- Finger hold for lifting a hot pot lid. It stands up by itself in use and folds flat to either side for packing.
- Datum: the lid's flat centre. The lid's edge stands 1.5 mm higher.
- Upright, it must reach at least 13.5 mm above the datum. Flat, it must stay within 26 mm of the centre.
- It turns in a tunnel on the datum, under a clip that is welded over it: 12.5 mm long, 1.75 mm high, with a round roof of 1.25 mm radius and sides sloping at 45° to a wider floor.
- It may not slide out of the tunnel's ends, and no loose end may show.
- Pull: 5 N upward.
- Steam, rain, bare fingers; no coating.
- 50,000 a year.

One wire with three bends does it: a triangle of half-hard titanium, 1.5 mm thick, with 20 mm sides on the centre line. Upright it reaches 16.8 mm above the lid's centre. Folded, it reaches 16 mm sideways.

The base lies in the tunnel. Between its corner bends it is straight for 13 mm, just over the tunnel's 12.5 mm, so the corners stop it at both ends. The wire's two ends meet inside with a 0.4 mm gap, out of sight and away from fingers.

The same ends keep the ring up. The wire former overbends both lower corners by 5°, which puts the tips 6.3 × tan 5° = 0.55 mm out of line. The tunnel is only 0.25 mm higher than the wire, so upright they press on its roof. Flat, the wider section leaves them free. The grip is just 0.3 mm, so it needs a check on formed samples.

The part in FreeCAD (millimetres):

```python
"""Pull ring, upright. The origin is on the centre line of its base, 0.75 mm above the lid's flat centre."""

from math import cos, radians, sin, tan
import FreeCAD as App
import Part
from FreeCAD import Vector

RING_D = 1.5
RING_SIDE = 20
RING_R = 2
RING_GAP = 0.4  # between the wire's ends, inside the tunnel


def ring_path():
    """Centre line of the triangle with rounded corners, whose base is the y axis."""
    half, apex = RING_SIDE / 2, RING_SIDE * sin(radians(60))
    setback = RING_R / tan(radians(30))  # from a corner to the ends of its bend
    dy, dz = setback * cos(radians(60)), setback * sin(radians(60))
    mid_y = half - setback + RING_R * cos(radians(30))  # middle of a lower bend
    mid_z = RING_R - RING_R * sin(radians(30))

    start = Vector(0, RING_GAP / 2, 0)
    right_1, right_2 = Vector(0, half - setback, 0), Vector(0, half - dy, dz)
    top_1, top_2 = Vector(0, dy, apex - dz), Vector(0, -dy, apex - dz)
    left_1, left_2 = Vector(0, -half + dy, dz), Vector(0, -half + setback, 0)
    end = Vector(0, -RING_GAP / 2, 0)

    curves = [
        Part.LineSegment(start, right_1),
        Part.Arc(right_1, Vector(0, mid_y, mid_z), right_2),
        Part.LineSegment(right_2, top_1),
        Part.Arc(top_1, Vector(0, 0, apex - RING_R), top_2),
        Part.LineSegment(top_2, left_1),
        Part.Arc(left_1, Vector(0, -mid_y, mid_z), left_2),
        Part.LineSegment(left_2, end),
    ]
    return Part.Wire([curve.toShape() for curve in curves])


profile = Part.Wire(Part.makeCircle(RING_D / 2, Vector(0, RING_GAP / 2, 0), Vector(0, 1, 0)))
result = ring_path().makePipeShell([profile], True, False)
Part.show(result)
```
